Outlet of a 16-litre spray tank, and head of its strainer. Datum: the outer face of the tank's floor, z up.
- Tank: polyethylene, wall 3 mm, with a 22 mm hole. The joint must stay tight for life.
- Strainer: a mesh tube, 14 mm outside, fed from inside. It stands in a bowl below, and its top is at z = -16.7.
- Bowl: screws on by hand with a 30 x 2 thread, 14 mm deep, against a flat seal 2 mm thick.
- Suction hose: a barb with an M12 thread, 8 mm long, and an O-ring that needs a flat face. It leaves sideways at z = -30 and stays on when the bowl comes off.
- Flow: 3.6 L/min, almost without pressure.
- Crop chemicals, sun.
- 300 a year.

A joint for life on a polyethylene tank means a weld, and only the same plastic welds to it. So the spout is black HDPE rod, turned with a 21.8 mm spigot and spin-welded into the floor. For 300 a year no mould is needed.

Liquid has to pass the mesh. Above z = -21 the bore is 14.1 mm and takes the strainer's top 4 mm. Below, it opens to a 19 mm chamber, so liquid flows down into the strainer, out through the mesh and on to the side port.

The body is 40 mm across and 40 mm long. A flat, 17.5 mm from the axis, seats the barb's O-ring and leaves an 8 mm wall for the M12 thread. The port is in this fixed part, so the hose stays put.

Below the body, a 13 mm neck takes the bowl: 10 mm of 30 x 2 thread, and a relief groove.

CAD program (FreeCAD, mm):

```python
"""Spout. The strainer's head. The welder stops it with its port toward one side of the tank, and the hose stays on it when the bowl comes off; the barb's O-ring seals on the flat."""

import FreeCAD as App
import Part
from FreeCAD import Vector

SPOUT_HOLE = 22
TANK_WALL = 3
SPOUT_D = 40
SPOUT_BODY = 40
SPOUT_H = 53
SPOUT_THREAD = (30, 2)
SPOUT_RELIEF = 3.15
STRAINER_D = 14
CHAMBER = (19, 22)
PORT_M = 12
PORT_Z = -30
PORT_FLAT = (17.5, -18)


def turned(*points):
    """Revolves a half section of (radius, z) about Z."""
    section = [Vector(r, 0, z) for r, z in points]
    face = Part.Face(Part.makePolygon(section + section[:1]))
    return face.revolve(Vector(0, 0, 0), Vector(0, 0, 1), 360)


def thread_end(thread, z, inward):
    """The chamfer that starts a male thread."""
    return (thread[0] / 2 - 0.65 * thread[1], z), (thread[0] / 2, z + inward * 0.65 * thread[1])


SPOUT_SPIGOT = SPOUT_HOLE / 2 - 0.1
SPOUT_ROOT, SPOUT_BORE = (SPOUT_THREAD[0] / 2 - 0.75 * SPOUT_THREAD[1], -SPOUT_BODY - SPOUT_RELIEF), STRAINER_D + 0.1
SPOUT = (*thread_end(SPOUT_THREAD, -SPOUT_H, 1), (SPOUT_THREAD[0] / 2, SPOUT_ROOT[1]), SPOUT_ROOT, (SPOUT_ROOT[0], -SPOUT_BODY), (SPOUT_D / 2, -SPOUT_BODY),
         (SPOUT_D / 2, 0), (SPOUT_SPIGOT, 0), (SPOUT_SPIGOT, TANK_WALL))
SPOUT_INSIDE = ((CHAMBER[0] / 2, -SPOUT_H), (CHAMBER[0] / 2, -CHAMBER[1] - 1), (SPOUT_BORE / 2, 1 - CHAMBER[1]), (SPOUT_BORE / 2, TANK_WALL))

spout = turned(*SPOUT, *SPOUT_INSIDE[::-1])
flat = Part.makeBox(SPOUT_D, SPOUT_D, SPOUT_H, Vector(PORT_FLAT[0], -SPOUT_D / 2, PORT_FLAT[1] - SPOUT_H))
spout = spout.cut(flat)
port = Part.makeCylinder(PORT_M / 2, PORT_FLAT[0], Vector(0, 0, PORT_Z), Vector(1, 0, 0))
spout = spout.cut(port)

result = spout
Part.show(result)
```
